- Bottom and long sides of a grinder's free-standing coolant tank, which holds 40 litres.
- Two flat end plates close it. They are 350 mm wide and 352 mm high, stand on the workshop floor, and are 500 mm apart inside.
- A pump deck and a lid lie on the rim, level with the top of the end plates. The pump hangs 248 mm below the rim and needs 40 mm of free depth under it.
- A 2 mm baffle is welded in across the middle, from side to side. It rises 186 mm from the bottom and has no opening. The coolant returns on one side of it, and the pump hangs on the other.
- Drain: a G3/8 weld socket, 26 mm across, under the bottom. With its plug it stands 26 mm down, and a hand must get at it.
- Water-based coolant with grit; cleaned out monthly.
- The seams must be watertight.
- 300 a year.

Every seam in a tank can leak, so the bottom and both sides are one 2 mm DC01 sheet, folded into a U. Only the two end seams and the two drain sockets are left to weld watertight. The U is 348 mm wide, 1 mm inside the end plates on each side, which gives the weld a ledge.

The bottom hangs 52 mm above the workshop floor, carried by the end plates. That leaves 26 mm under the drain plugs. Inside, the depth is 298 mm, so the pump has 50 mm below it for sludge.

Forty litres on 344 x 500 mm stand 233 mm deep, 65 mm below the rim. They press on the bottom with 0.0023 MPa. Over a span of about 340 mm, that bends the 2 mm sheet with at most 0.0023 x 340² / 8 / 0.67 = 50 MPa, so it needs no ribs.

Two 18 mm drain holes sit near corners, away from the middle, one on each side of the baffle. Each takes its own socket and plug. A single hole on the pump's side would empty only that half: behind the baffle, 344 x 249 x 186 mm or 16 litres would stay in the tank at every cleaning. Laser and press brake make the piece without special tools, and it is painted after welding.

CAD program (build123d, mm):

```python
"""Coolant trough."""

import math
from build123d import *

ADD = Mode.ADD
WAYS = {"+x": (1, 0, 0), "-x": (-1, 0, 0), "+y": (0, 1, 0), "-y": (0, -1, 0), "+z": (0, 0, 1), "-z": (0, 0, -1)}
ACROSS = {"+x": "+y", "-x": "-y", "+y": "-x", "-y": "+x", "+z": "+x", "-z": "+x"}
SHEET = 2


def both(size):
    return -size, size


def beside(line, by):
    """The open line that runs at a distance to the left of another."""
    ways = [Vector(b[0] - a[0], b[1] - a[1]).normalized() for a, b in zip(line, line[1:])]
    shifts = [(a + b) * (by / (1 + a.dot(b))) for a, b in zip([ways[0], *ways], [*ways, ways[-1]])]
    return [(point[0] - shift.Y, point[1] + shift.X) for point, shift in zip(line, shifts)]


def at(x, y, z, way="+z", across=None):
    """A place whose z points along way; on a wall its y points up."""
    return Plane((x, y, z), x_dir=WAYS[across or ACROSS[way]], z_dir=WAYS[way]).location


TANK_AT = at(-1296, 760, 0)
TANK_HALF = (174, 250)
TANK_Z = (52, 352)
COOLANT_DRAINS_AT = [TANK_AT * at(-130, y, TANK_Z[0], "-z") for y in both(205)]  # one on each side of the closed baffle
SECTION_PLANES = {"x": Plane.YZ, "y": Plane.XZ, "z": Plane.XY}


def section_plane(axis, level):
    return SECTION_PLANES[axis].offset(-level if axis == "y" else level)


def outline(points, plane=Plane.XY):
    with BuildSketch(plane) as sketch:
        Polygon(*[corner[:2] for corner in points], align=None)
        for radius in sorted({corner[2] for corner in points if corner[2:] and corner[2]}):
            rounded = [corner[:2] for corner in points if corner[2:] == (radius,)]
            fillet([vertex for vertex in sketch.vertices() if any(math.dist((vertex.X, vertex.Y), corner) < 1e-4 for corner in rounded)], radius)
    return sketch.sketch


def prism(axis, points, span, mode=ADD):
    extrude(outline(points, section_plane(axis, min(span))), abs(span[1] - span[0]), dir=WAYS["+" + axis], mode=mode)


def folded(axis, line, span, thickness=SHEET, radius=None, mode=ADD):
    """A bent sheet that lies to the left of a line; radius: inside its bends."""
    radius = radius or thickness
    turns = [(b[0] - a[0]) * (c[1] - b[1]) > (b[1] - a[1]) * (c[0] - b[0]) for a, b, c in zip(line, line[1:], line[2:])]
    skins = [[(*corner, r) for corner, r in zip(skin, [0, *[radius + thickness * (left == outer) for left in turns], 0])] for skin, outer in ((line, True), (beside(line, thickness), False))]
    prism(axis, skins[0] + skins[1][::-1], span, mode)


with BuildPart() as piece:
    half, (low, top) = TANK_HALF[0], TANK_Z
    folded("y", [(-half, top), (-half, low), (half, low), (half, top)], both(TANK_HALF[1]))
    with Locations(*[TANK_AT.inverse() * place for place in COOLANT_DRAINS_AT]):
        Hole(9, SHEET)

result = piece.part
```
